- Slides 5 mm on balls and carries the customer's jaw. Datum: X outward from the drive axis, Z up from the guide's seat.
- Drive: a 5.47 mm ball end, centre at Z 2.9 to 3.2, its top reaching Z 4.8 as it tilts.
- Guide: channel 11.2 mm wide, floor at Z 2. Two rows of five 3 mm balls at Y ±5.3, Z 4.5, which roll half as far as the finger. Plates screwed to the finger's ends keep them in.
- The floor has a window, 17.6 x 5.6 mm, centred 2.5 mm outboard of the closed position. The finger must stop there 0.6 mm past either end of its stroke.
- Jaw end, fixed: 8 x 10 mm, centred at X 1.65, tip at Z 32, M4 through the 8 mm at Z 18 and 27.
- A rubber cover's lip grips it at Z 10.5 to 12.
- 92 N sideways at the tip; coolant.
- 24,000 a year.

A narrow post on a wide base would waste about half of a bar, so the finger is investment cast in 420 stainless, then machined, hardened and ground on its jaw faces, races and pocket.

The base is 18 mm long. Five balls fill 15 mm, and the other 3 mm lets them roll half the stroke. Both sides have pointed-arch races that hold each ball at 45° above and below. M1.6 threads in each end take the retaining plates.

A 5.5 mm pocket, 3.8 mm deep, receives the ball end and leaves it room to rise and tilt. Two lugs beside it span 11.4 mm and hang 1.5 mm into the window: 17.6 - 11.4 = 6.2 mm, the stroke plus 0.6 mm at each end.

The lip's groove is 1.5 mm wide and 1.2 mm deep all round. It leaves 5.6 x 7.6 mm, the weakest section: 92 x 21.5/(7.6 x 5.6²/6) = 50 MPa.

CAD program (build123d, mm):

```python
"""Finger. X is from the drive axis; Z is from the underside of the base, which lies 2.2 mm above the guide's seat."""

import math
from build123d import *

M4 = (4, 0.7, 3.3, 4.6)
M1_6 = (1.6, 0.35, 1.25, 1.8)
DRILL_ANGLE = 118
LEAD_IN = 0.3
BODY_L = 52.8
PIVOT_X = 13
TIP_D = 5.5
CLOSED_GAP, FINGER_TRAVEL = 16.3, 5
TIP_X = PIVOT_X - FINGER_TRAVEL / 2
GUIDE_H = 6.8
GUIDE_FLOOR = 2
LUG_SPAN, LUG_GAP, LUG_W, LUG_H = 11.4, 7, 5.3, 1.7  # two lugs under each finger hang in its lever's window and keep it in the guide
BALL_D = 3
BALL_Y = 5.3
BALL_H = 4.5
RACE_R, CONTACT_ANGLE = 1.6, 45  # each race is a gothic arch of two arcs, so that every ball bears at four points
RELIEF_W, RELIEF_DEPTH = 1.1, 1.6  # grease groove in the arch's root, from the balls' centres
RACE_MOUTH_D = 3.7  # lead-in for the balls at both ends of every race
OVERALL_L, FINGER_W, FINGER_T, FINGER_EDGE = 84.8, 8, 10, 0.3
JAW_HOLE_END, JAW_HOLE_PITCH = 5, 9
FINGER_Z = BODY_L + GUIDE_FLOOR + 0.2
FINGER_L, POST_X = OVERALL_L - FINGER_Z, (CLOSED_GAP + FINGER_W) / 2 - TIP_X
BASE_L, BASE_H, BASE_X, BASE_FILLET = 18, BODY_L + GUIDE_H - FINGER_Z, POST_X - 0.7, 0.5
RACE_Z, POCKET_DEPTH = BODY_L + BALL_H - FINGER_Z, 3.8
LIP_W, LIP_DEPTH, LIP_R = 1.5, 1.2, 1  # groove for the cover's lip
STOPPER_SCREW_Y = 1.8
STOPPER_THREAD = 3.2
STOPPER_DRILLED = 4
COVER_FRONT = 64.8
UP = (Align.CENTER, Align.CENTER, Align.MIN)


def drill_point(d):
    return d / 2 / math.tan(math.radians(DRILL_ANGLE / 2))


def turned(outline):
    """A solid of revolution about Z through points (radius, z)."""
    with BuildPart() as solid:
        with BuildSketch(Plane.XZ):
            Polygon(*outline, align=None)
        revolve(axis=Axis.Z)
    return solid.part


def tapped_hole(thread, depth, drilled, core=None):
    """The room of a countersunk thread and its core hole, going down from z = 0."""
    d, _, tap_drill, sink = thread
    core = core or tap_drill
    return turned([(0, 0), (sink / 2, 0), (d / 2, (d - sink) / 2), (d / 2, -depth), (core / 2, -depth),
                   (core / 2, -drilled), (0, -drilled - drill_point(core))])


def plain_hole(d, depth, lead_in=LEAD_IN):
    """The room of a flat-bottomed hole with a lead-in, going down from z = 0."""
    return turned([(0, 0), (d / 2 + lead_in, 0), (d / 2, -lead_in), (d / 2, -depth), (0, -depth)])


def facing(normal, *points):
    """Places on a face that looks along normal."""
    return Locations(*[Plane(origin=p, z_dir=normal).location for p in points])


def race(length):
    """The room of one race along X, about the balls' centres; its root lies toward +Y."""
    back = RACE_R - BALL_D / 2
    with BuildPart() as room:
        with BuildSketch(Plane.YZ):
            with PolarLocations(back, 1, 180 + CONTACT_ANGLE):
                Circle(RACE_R)
            with PolarLocations(back, 1, 180 - CONTACT_ANGLE):
                Circle(RACE_R, mode=Mode.INTERSECT)
            Rectangle(RELIEF_DEPTH, RELIEF_W, align=(Align.MIN, Align.CENTER))
        extrude(amount=length / 2, both=True)
        with Locations(*[Plane(origin=(s * length / 2, 0, 0), x_dir=(0, -1, 0), z_dir=(-s, 0, 0)).location for s in (1, -1)]):
            Cone(RACE_MOUTH_D / 2, 0, RACE_MOUTH_D / 2, align=UP)
    return room.part


JAW_HOLES = [FINGER_L - JAW_HOLE_END - k * JAW_HOLE_PITCH for k in range(2)]
LIP_AT = COVER_FRONT - LIP_W - FINGER_Z


def finger_form(stock=0.0):
    """The finger without its holes, races and lugs; stock lies on the jaw faces and all round the base."""
    with BuildPart() as finger:
        with Locations((BASE_X, 0, -stock)):
            Box(BASE_L + 2 * stock, FINGER_T + 2 * stock, BASE_H + stock, align=UP)
        with Locations((POST_X, 0, 0)):
            Box(FINGER_W, FINGER_T + 2 * stock, LIP_AT, align=UP)
        fillet([e for e in finger.edges().filter_by(Axis.Y) if abs(e.center().Z - BASE_H) < 0.01 and abs(e.center().X - POST_X) < FINGER_W / 2 + 0.01], BASE_FILLET)
        with BuildSketch(Plane.XY.offset(LIP_AT)):
            with Locations((POST_X, 0)):
                RectangleRounded(FINGER_W - 2 * LIP_DEPTH, FINGER_T - 2 * LIP_DEPTH, LIP_R)
        extrude(amount=LIP_W)
        with BuildPart(mode=Mode.PRIVATE) as post:
            with Locations((POST_X, 0, LIP_AT + LIP_W)):
                Box(FINGER_W + 2 * stock, FINGER_T + 2 * stock, FINGER_L - LIP_AT - LIP_W, align=UP)
            chamfer(post.edges().group_by(Axis.Z)[-1], FINGER_EDGE + stock)
            with BuildSketch() as section:
                with Locations((POST_X, 0)):
                    Rectangle(FINGER_W + 2 * stock, FINGER_T + 2 * stock)
                chamfer(section.vertices(), FINGER_EDGE + 2 * stock)
            extrude(amount=FINGER_L, mode=Mode.INTERSECT)
        add(post.part)
    return finger.part


with BuildPart() as finger:
    add(finger_form())
    with Locations(*[Pos(BASE_X, 0, RACE_Z) * Rot(0, 0, turn) * Pos(0, -BALL_Y, 0) for turn in (0, 180)]):
        add(race(BASE_L), mode=Mode.SUBTRACT)
    with BuildSketch():
        SlotOverall(LUG_SPAN, LUG_W)
        Rectangle(LUG_GAP, FINGER_T, mode=Mode.SUBTRACT)
    extrude(amount=-LUG_H)
    with facing((0, 0, -1), (0, 0, 0)):
        add(plain_hole(TIP_D, POCKET_DEPTH), mode=Mode.SUBTRACT)
    for s in (1, -1):
        with facing((s, 0, 0), *[(POST_X + s * FINGER_W / 2, 0, z) for z in JAW_HOLES]):
            add(tapped_hole(M4, FINGER_W, FINGER_W + 1), mode=Mode.SUBTRACT)
        with facing((s, 0, 0), *[(BASE_X + s * BASE_L / 2, y, RACE_Z) for y in (STOPPER_SCREW_Y, -STOPPER_SCREW_Y)]):
            add(tapped_hole(M1_6, STOPPER_THREAD, STOPPER_DRILLED), mode=Mode.SUBTRACT)

result = finger.part
```
